Number needed: 1,500 a year. The part holds a pump's lower bearing on centre and presses it upward, which preloads both bearings of a 60,000 rpm rotor.

Its rim screws up against a fixed face, inside a 72 mm bore, with three M3 screws on a 63 mm circle. Its middle carries the bearing's cup: a 21.96 mm pilot and three M3 screws on a 32 mm circle, turned 60° from the outer ones. Once fitted, the cup's face lies 0.6 mm below the fixed face. Bearing play takes up 0.1 mm of that, and the force should then be 20 to 40 N.

Sideways it must be stiff. It is also the bearing's main path for heat. It works in fore-vacuum, beside grease.

A flat disc with windows bends easily along the axis and hardly at all across it. Phosphor bronze springs well and conducts heat better than stainless steel. I laser-cut it from hard 0.6 mm strip, then grind rim and bore, because they do the centring: 71.96 mm outside, 22 mm inside.

Two rings of three curved slots, 1.6 mm wide and staggered by 60°, leave six arms 4.9 mm wide and about 24 mm long, measured between the middles of the bridges. As beams held at both ends each gives 12EI/L³ = 8 N/mm, together 48, or 24 N at 0.5 mm. The disc stiffens as it cones, and I estimate 29 N. Stress should be about 310 MPa, which hard strip carries.

Slot ends are round, to keep cracks from starting. The price of soft arms is heat: I estimate only 0.036 W/K from cup to rim.

The model, in CadQuery:

```python
"""Disc spring."""

import math

import cadquery as cq

SMALL_HOLE = 3.4
HUB_PCD = 32
HUB_SCREWS = 3
PILOT_D = 22
PILOT_PLAY = 0.04
SPRING_T = 0.6
SPRING_PCD = 63
WINDOW_RS, WINDOW_W, WINDOW_ARC = (20, 26.5), 1.6, 107
COVER_SPIGOT = 72
SPRING_D = COVER_SPIGOT - PILOT_PLAY


def polar(r, angle):
    return r * math.cos(math.radians(angle)), r * math.sin(math.radians(angle))


def window(r):
    """An arc slot with round ends, centred on +x."""
    inner, outer, half = r - WINDOW_W / 2, r + WINDOW_W / 2, WINDOW_ARC / 2
    tip_r = math.hypot(r, WINDOW_W / 2)
    tip = half + math.degrees(math.atan2(WINDOW_W / 2, r))
    return (
        cq.Workplane("XY")
        .moveTo(*polar(inner, -half))
        .threePointArc((inner, 0), polar(inner, half))
        .threePointArc(polar(tip_r, tip), polar(outer, half))
        .threePointArc((outer, 0), polar(outer, -half))
        .threePointArc(polar(tip_r, -tip), polar(inner, -half))
        .close()
        .extrude(SPRING_T)
    )


# Screwed down it is a shallow cone; it is drawn flat, as it is cut
spring = (
    cq.Workplane("XY")
    .circle(SPRING_D / 2)
    .circle(PILOT_D / 2)
    .polarArray(SPRING_PCD / 2, 0, 360, HUB_SCREWS)
    .circle(SMALL_HOLE / 2)
    .polarArray(HUB_PCD / 2, 60, 360, HUB_SCREWS)
    .circle(SMALL_HOLE / 2)
    .extrude(SPRING_T)
)

# Two staggered rings of windows leave six arms, which bend along the axis and are stiff across it.
# They carry 310 MPa, and lead 0.036 W/K from the lower bearing to the base.
for r, start in zip(WINDOW_RS, (0, 60)):
    for i in range(HUB_SCREWS):
        spring = spring.cut(window(r).rotate((0, 0, 0), (0, 0, 1), start + 360 * i / HUB_SCREWS))

result = spring
```
